- Sits on the roof of a floating brush deck, at the end where brushes are changed. It takes the screws that hold two bearing plates and a dirt drawer.
- The deck rests on the floor by its own weight and must press evenly. At the far end stand two motors of 1.12 kg each, centred 129 mm from the deck's middle. The rest of the drive there (end plate, pulleys, belts and guard) has a moment about 70 kg mm greater than the bearing plates, screws and drawer front at this end.
- Datum: deck centreline, roof surface, end face. The end face is 176.5 mm from the middle.
- In the end face, 15 above the roof: M5 thumb screws at 0 and ±39.5, reaching up to 10 mm in; 5 mm dowels at ±73.5, 8 mm deep.
- From below, through the 1.9 mm roof: M5 at ±20, 22.5 from the end face.
- Free room: ±81 across, 90 high.
- Wet, dirty; 200 a year.

This piece has to be heavy, so a solid steel bar beats a bent bracket. At 45 x 160 x 40 mm it weighs 2.26 kg, the same as the two motors, and its centre lies 154 mm from the deck's middle. That makes 348 kg mm, against 289 for the motors and about 70 for the rest of the drive, so the two ends balance within 4%. The same bar in aluminium would weigh 0.78 kg and leave the motor end pressing harder.

The bar is sawn from bright stock, drilled in a jig and zinc plated against the water. Its length stops 1 mm inside the room on each side.

The M5 threads are 12 mm deep, so a thumb screw reaching 10 mm in doesn't bottom. The dowel holes are reamed to 4.97 mm for a press fit, as a drill alone would leave them too wide. Each plate then hangs on its dowel while one screw is turned, and can't rotate.

The part in CadQuery (millimetres):

```python
"""Deck bridge. Takes the idler plates and the hopper. It weighs as much as the motors at the other end, so that the floating brushes press evenly.

X and Y are counted from the deck's middle, Z from the floor with the deck raised: the roof's surface is at z = 116, the end face at x = -176.5."""

import cadquery as cq

DECK_LIFT = 35
ROLLER_D = 70
ROLLER_GAP = 113
ROLLER_Z = DECK_LIFT + ROLLER_D / 2
DECK_TOP = ROLLER_Z + 46
END_X = 176.5
BRIDGE_WIDE, BRIDGE_HALF, BRIDGE_HIGH, BRIDGE_SCREW_Y, BRIDGE_THREAD = 45, 80, 40, 20, 12
IDLER_HOLE_Y = 17
IDLER_HOLE_Z = DECK_TOP + 15
IDLER_DOWEL = (5, 16)
IDLER_PRESS = 4.97
BRIDGE_SCREWS = [(BRIDGE_WIDE / 2 - END_X, y) for y in (-BRIDGE_SCREW_Y, BRIDGE_SCREW_Y)]
THUMB_Y, DOWEL_Y = ([way * (ROLLER_GAP / 2 + dy) for way in (-1, 1)] for dy in (-IDLER_HOLE_Y, IDLER_HOLE_Y))

end_face = cq.Workplane("YZ", origin=(-END_X, 0, IDLER_HOLE_Z))
underside = cq.Workplane("XY", origin=(0, 0, DECK_TOP))

end_threads = end_face.pushPoints([(y, 0) for y in (0, *THUMB_Y)]).circle(5 / 2).extrude(BRIDGE_THREAD)
screw_threads = underside.pushPoints(BRIDGE_SCREWS).circle(5 / 2).extrude(BRIDGE_THREAD)
dowel_holes = end_face.pushPoints([(y, 0) for y in DOWEL_Y]).circle(IDLER_PRESS / 2).extrude(IDLER_DOWEL[1] / 2 + 2)

result = (
    cq.Workplane("XY", origin=(-END_X, 0, DECK_TOP))
    .box(BRIDGE_WIDE, 2 * BRIDGE_HALF, BRIDGE_HIGH, centered=(False, True, False))
    .cut(end_threads)
    .cut(screw_threads)
    .cut(dowel_holes)
)
```
